When a robot arm overruns its limit, a polyurethane buffer catches it, and this part holds the buffer against a blow of up to 47 kN, parallel to the aluminium base plate that it stands on and centred 33 mm above it. Each buffer is 65 x 50 mm, the 65 mm lying along the base plate, on a steel plate with two M6 screws 26 mm apart, one above the other. Three blocks serve a robot, 450 a year: two hold one buffer each, and the third stands between the two hanging arms with a buffer at both ends, where 75 mm is left between the buffers' plates.

One shape for all three places keeps this to a single part, so the tightest place sets the length of 75 mm, and both ends get M6 threads, 20 and 46 mm above the base. The width of 65 mm backs the whole buffer, as does the height of 58 mm.

The block is milled from 6061-T6 bar. Screws alone should not hold 47 kN by friction, so two 16 mm dowels take the shear: 23.5 kN on 201 mm² is 117 MPa each. They press on the aluminium with about 92 MPa.

The blow also tips the block, with 47 kN x 33 mm = 1,550 N m. Four M10 screws on 48 x 42 mm hold it down, and the two nearest the buffer see about 12 kN each. Their heads are sunk into counterbores. The end threads are drilled afterwards in a jig.

The part in CadQuery (millimetres):

```python
"""Stop block."""

import cadquery as cq

LEAD = 0.5  # lead-in chamfer
PITCH = {3: 0.5, 4: 0.7, 5: 0.8, 6: 1.0, 8: 1.25, 10: 1.5, 12: 1.75}
TAP_DRILL = {3: 2.5, 4: 3.3, 5: 4.2, 6: 5, 8: 6.8, 10: 8.5, 12: 10.2}
CLEARANCE = {3: 3.4, 4: 4.5, 5: 5.5, 6: 6.6, 8: 9, 10: 11, 12: 13.5}
COUNTERBORE = {4: 8, 5: 10, 6: 11, 8: 15, 10: 18}
REAM_STOCK, REAM_RUNOUT = 0.2, 1.5
ARM_THICK = 50
BASE_FRONT = 33
BUFFER_SIZE = (65, 50)
STOP_LENGTH, STOP_PIN = 75, (16, 32)  # a block along the blow, and its two dowels
STOP_HEIGHT = BASE_FRONT + ARM_THICK / 2


def corners(a, b):
    return [(a, b), (-a, b), (-a, -b), (a, -b)]


STOP_BOLTS, STOP_PINS, BUFFER_BOLTS = corners(24, 21), [(0, 17), (0, -17)], [(0, 13), (0, -13)]
STOP_SCREW, BUFFER_SCREW = 10, 6
PIN_DEPTH = STOP_PIN[1] / 2 + 1
THREAD_DEPTH = 13

result = (
    cq.Workplane("XY")
    .box(STOP_LENGTH, BUFFER_SIZE[0], STOP_HEIGHT, centered=(True, True, False))
    .edges("|Z")
    .fillet(2 * LEAD)
)

# counterbored screws from the top
result = (
    result.faces(">Z")
    .workplane(origin=(0, 0, 0))
    .pushPoints(STOP_BOLTS)
    .cboreHole(CLEARANCE[STOP_SCREW], COUNTERBORE[STOP_SCREW], STOP_SCREW + 0.5)
)

# reamed dowel holes from below
result = (
    result.faces("<Z")
    .workplane(origin=(0, 0, 0))
    .pushPoints(STOP_PINS)
    .hole(STOP_PIN[0], PIN_DEPTH)
    .pushPoints(STOP_PINS)
    .hole(STOP_PIN[0] - REAM_STOCK, PIN_DEPTH + REAM_RUNOUT)
)

# buffer threads in both ends
for end in (">X", "<X"):
    result = (
        result.faces(end)
        .workplane(origin=(0, 0, BASE_FRONT))
        .pushPoints(BUFFER_BOLTS)
        .hole(BUFFER_SCREW, THREAD_DEPTH)
        .pushPoints(BUFFER_BOLTS)
        .hole(TAP_DRILL[BUFFER_SCREW], THREAD_DEPTH + 3 * PITCH[BUFFER_SCREW])
    )
```
